This hollow shaft carries the rotor of a stepper actuator and the nut inside it. Distances run rearward from the motor's mounting face. Two bearings, 12 mm bore and 5 mm wide, sit at 2.5 to 7.5 mm and 31.8 to 36.8 mm, the rear one behind a 1.2 mm spacer. Between 9 and 30 mm are two tooth stacks with a 13.5 mm bore (+0.05) and a flat 6.1 mm from the axis; a magnet between them is magnetised along the axis and mustn't be short-circuited. The nut, 10.04 mm outside (h6) and 20 mm long, enters from the front and lies from 9.5 to 29.5 mm, round an 8 mm screw that slides through. Covers limit the length to between 1.2 mm ahead of the face and 40 mm behind it. Torque is 0.4 Nm and thrust 250 N either way; 20,000 a year.

A magnetic shaft would bridge the magnet, so this one is turned from stainless 303 and then ground on its fits.

It is 40 mm long, starting 1 mm ahead of the face. A 14.6 mm collar, 1.5 mm wide, stops the front bearing on one side and the stacks on the other. The stack seat is 13.57 mm (h6), which is 0.009 to 0.07 mm tight in the bore, and a flat keys the stacks. It leaves 1.1 mm of wall over the nut.

The seat ends in a shoulder at 30.6 mm, 0.6 mm behind the stacks, so the spacer always rests on the shaft. The journals are 12.01 mm, and the ends beyond them 11.9 mm, so that the bearings slip on before they are pressed.

The bore has three steps. The nut slides through a 10.1 mm mouth, is pressed into 10 H7 and stops where the bore narrows to 8.8 mm, which still clears the screw by 0.4 mm.

The part in OpenSCAD (millimetres):

```openscad
// Shaft. Sizes along it are those of the motor: z = 0 lies in the mounting face.

$fn = 96;
eps = 0.01;

front_l = 9;
stack_l = 21;
rear_y = front_l + stack_l;
lead_in = 0.3;
rotor_bore_d = 13.5;
bearing_bore = 12;
bearing_w = 5;
collar_d = 14.6;  // stops the front bearing on one side and the rotor stacks on the other
collar_l = 1.5;
spacer_l = 1.2;
pack_room = 0.6;  // behind stacks and magnet, so that the spacer always rests on the shaft
shoulder_y = rear_y + pack_room;
front_bearing_y = front_l - collar_l - bearing_w;
rear_bearing_y = shoulder_y + spacer_l;
shaft_y = -1;
shaft_l = 40;
journal_d = bearing_bore + 0.01;
front_journal_y = front_bearing_y - 0.5;
rear_journal_y = rear_bearing_y + bearing_w + 0.5;
shaft_end_d = 11.9;
shaft_seat_d = rotor_bore_d + 0.07;  // h6, over a straight knurl, on which the stacks are pressed
flat_a = 6.1;
undercut = 0.15;
undercut_w = 1;
seat_lead_d = 13.2;
seat_lead_l = 0.5;
shaft_mouth_d = 10.1;  // ahead of the nut
shaft_bore = 10;       // round it
shaft_tail_d = 8.8;    // and behind it
nut_l = 20;
nut_y = front_l + (stack_l - nut_l) / 2;

// Revolves an outline of [diameter, z] about z.
module turned(points) {
    rotate_extrude()
        polygon([for (p = points) [p[0] / 2, p[1]]]);
}

end = shaft_y + shaft_l;
collar_y = front_l - collar_l;
nut_end = nut_y + nut_l;
journal_neck = journal_d - 2 * undercut;
seat_neck = shaft_seat_d - 2 * undercut;

front_end = [
    [shaft_end_d - 2 * lead_in, shaft_y],
    [shaft_end_d, shaft_y + lead_in],
    [shaft_end_d, front_journal_y - lead_in],
    [journal_d, front_journal_y],
    [journal_d, collar_y - undercut_w],
    [journal_neck, collar_y - undercut_w],
    [journal_neck, collar_y]
];
seat = [
    [collar_d, collar_y],
    [collar_d, front_l],
    [seat_neck, front_l],
    [seat_neck, front_l + undercut_w],
    [shaft_seat_d, front_l + undercut_w],
    [shaft_seat_d, shoulder_y - seat_lead_l],
    [seat_lead_d, shoulder_y]
];
rear_end = [
    [journal_neck, shoulder_y],
    [journal_neck, shoulder_y + undercut_w],
    [journal_d, shoulder_y + undercut_w],
    [journal_d, rear_journal_y],
    [shaft_end_d, rear_journal_y + lead_in],
    [shaft_end_d, end - lead_in],
    [shaft_end_d - 2 * lead_in, end]
];
// The nut slips through the mouth, clear of the front journal, and is pressed up to a shoulder
bore = [
    [shaft_tail_d + 2 * lead_in, end],
    [shaft_tail_d, end - lead_in],
    [shaft_tail_d, nut_end],
    [shaft_bore, nut_end],
    [shaft_bore, nut_y],
    [shaft_mouth_d, nut_y - lead_in],
    [shaft_mouth_d, shaft_y + lead_in],
    [shaft_mouth_d + 2 * lead_in, shaft_y]
];

difference() {
    turned(concat(front_end, seat, rear_end, bore));

    // The flat keys the stacks, about half a tooth apart
    translate([-shaft_seat_d / 2, flat_a, front_l])
        cube([shaft_seat_d, 1, shoulder_y - front_l + eps]);
}
```
